Please design the plate between an upright servo motor and the lid of the reducer below it, at a robot's elbow. Heights are from the lid's top face.

The lid is 154 mm across, with a 90 mm spigot 3 mm high and four M8 threads on a 130 mm circle, one on each axis. The motor is 160 mm square, with a 110 mm pilot 4 mm high and M10 screws on a 130 mm square.

Between them turns a 48 mm clamping hub that ends at 21 mm. Its clamp screw lies at 13 mm, 16 mm off centre, and is reached from the +X side with the motor fitted.

The space round the hub must breathe through an M6 breather cap, or the shaft seal below is pressed. The motor weighs 9 kg, sees 2.6 g and gives 13 N·m. 150 a year, dusty air.

The hub sets the thickness. It ends at 21 mm, the motor's pilot hangs 4 mm into the plate, and 2 mm between them makes 27 mm.

The plate is milled from 6061 on both faces, as each has a pilot. A 90 mm bore fits the lid's spigot from below and clears the hub. A 110.12 mm recess, 5 mm deep, takes the motor's pilot from above. Four M8 go down into the lid with their heads sunk 9 mm, so the motor sits flat over them. The four M10 threads for the motor lie further out, in the corners.

The outline is the motor's 160 mm square with 14 mm chamfers. The flat -X side carries the breather's thread, 25 mm off centre and 6 mm up, drilled 45 mm deep to reach the bore. That leaves 18 mm of metal to the nearest M8 hole. From a chamfer, the drilling would run straight through the motor's M10 hole in the same corner, which is open below, 10 mm outside the lid's edge, and dust would get in past the cap. A 16 mm hole in the +X side meets the clamp screw and is plugged afterwards.

CAD program (build123d, mm):

```python
"""Elbow motor plate."""

import math
from types import SimpleNamespace as Sizes
from build123d import *

def circle_of(d, count, start=0):
    """Points of a bolt circle."""
    turns = [math.radians(start + 360 * k / count) for k in range(count)]
    return [(d / 2 * math.cos(a), d / 2 * math.sin(a)) for a in turns]


def corners(dx, dy, x=0, y=0):
    """Four points, dx by dy apart, about x, y."""
    return [(x + i * dx / 2, y + j * dy / 2) for i, j in ((1, 1), (-1, 1), (-1, -1), (1, -1))]


LEAD_IN = 0.8
SLIP = 0.12  # more play on large milled pilots, which only centre a bolted flange
PITCH = {4: 0.7, 5: 0.8, 6: 1.0, 8: 1.25, 10: 1.5, 12: 1.75, 16: 2.0, 20: 2.5}
CLEAR = {4: 4.5, 5: 5.5, 6: 6.6, 8: 9, 10: 11, 12: 13.5}
COUNTERBORE = {6: 11, 8: 15, 10: 18, 12: 20}
PORT_M = 6
PORT_THREAD = 8
ACCESS_D = 16  # plugged holes that take a hex key or a grease gun's coupler
ELBOW_SERVO = Sizes(frame=160, length=97, flange=8, pilot=110, pitch=130, m=10, shaft=22, out=58, cap=110, cap_h=27, brake=0, power=23, power_z=56, encoder=17)
PILOT_H = 4
CLAMP_HUB = Sizes(d=48, h=16, m=6, screw=20, offset=16, seat=6, slit=1.5)  # slit collars that grip the motor shafts
ELBOW_FLANGE = Sizes(d=228, rim=25, t=35, crown=204, neck=154, h=51, recess=9, spigot=90, bore=54, seat=21, screws=circle_of(130, 4), ports=[(88, 0), (0, 88)])
ELBOW_PLATE_T, ELBOW_PLATE_CORNER, ELBOW_PLATE_SINK, ELBOW_CLAMP_Z = 27, 14, 9, 13
BREATHER = Sizes(d=18, h=16, y=-25, z=6, thread=5)  # on the motor plate's flat -X side, clear of all screws; it airs the room between motor and seal
DOWN = (Align.CENTER, Align.CENTER, Align.MAX)


def top(z):
    """A face that looks up, at height z."""
    return Plane.XY.offset(z)


def facing(origin, normal, x_dir):
    return Plane(origin=origin, x_dir=x_dir, z_dir=normal)


def holes(plane, points, d, depth):
    """Holes into the face that plane lies on; at a screw's own diameter they are tapped through."""
    with Locations(plane), Locations(*points):
        Cylinder(d / 2, depth, align=DOWN, mode=Mode.SUBTRACT)


def port(plane, at, depth):
    """A thread for a grease nipple or a plug, drilled on to depth."""
    holes(plane, [at], PORT_M, PORT_THREAD)
    holes(plane, [at], tap_drill(PORT_M), depth)


def tap_drill(m):
    return round(m - PITCH[m] + 0.01, 1)


def counterbored(plane, points, m, sink, depth):
    holes(plane, points, CLEAR[m], depth)
    holes(plane, points, COUNTERBORE[m], sink)


def seat(plane, d, depth, at=(0, 0)):
    """A round seat with its lead-in."""
    holes(plane, [at], d, depth)
    with Locations(plane), Locations(at):
        Cone(d / 2, d / 2 + LEAD_IN, LEAD_IN, align=DOWN, mode=Mode.SUBTRACT)


UNDERSIDE = facing((0, 0, 0), (0, 0, -1), (1, 0, 0))


def elbow_plate_outline():
    with BuildSketch() as outline:
        Rectangle(ELBOW_SERVO.frame, ELBOW_SERVO.frame)
        chamfer(vertices(), ELBOW_PLATE_CORNER)
    return outline.sketch


ELBOW_ACCESS = facing((ELBOW_SERVO.frame / 2, CLAMP_HUB.offset, ELBOW_CLAMP_Z), (1, 0, 0), (0, 1, 0))
BREATHER_FACE = facing((-ELBOW_SERVO.frame / 2, BREATHER.y, BREATHER.z), (-1, 0, 0), (0, -1, 0))
BREATHER_L = 45  # the drill's full width is through to the bore at 44.4

s, face = ELBOW_SERVO, top(ELBOW_PLATE_T)
with BuildPart() as plate:
    extrude(elbow_plate_outline(), ELBOW_PLATE_T)
    seat(face, s.pilot + SLIP, PILOT_H + 1)
    seat(UNDERSIDE, ELBOW_FLANGE.spigot, ELBOW_PLATE_T)
    counterbored(face, ELBOW_FLANGE.screws, 8, ELBOW_PLATE_SINK, ELBOW_PLATE_T)
    holes(face, corners(s.pitch, s.pitch), s.m, ELBOW_PLATE_T)
    holes(ELBOW_ACCESS, [(0, 0)], ACCESS_D, s.frame / 3)
    port(BREATHER_FACE, (0, 0), BREATHER_L)

result = plate.part
```
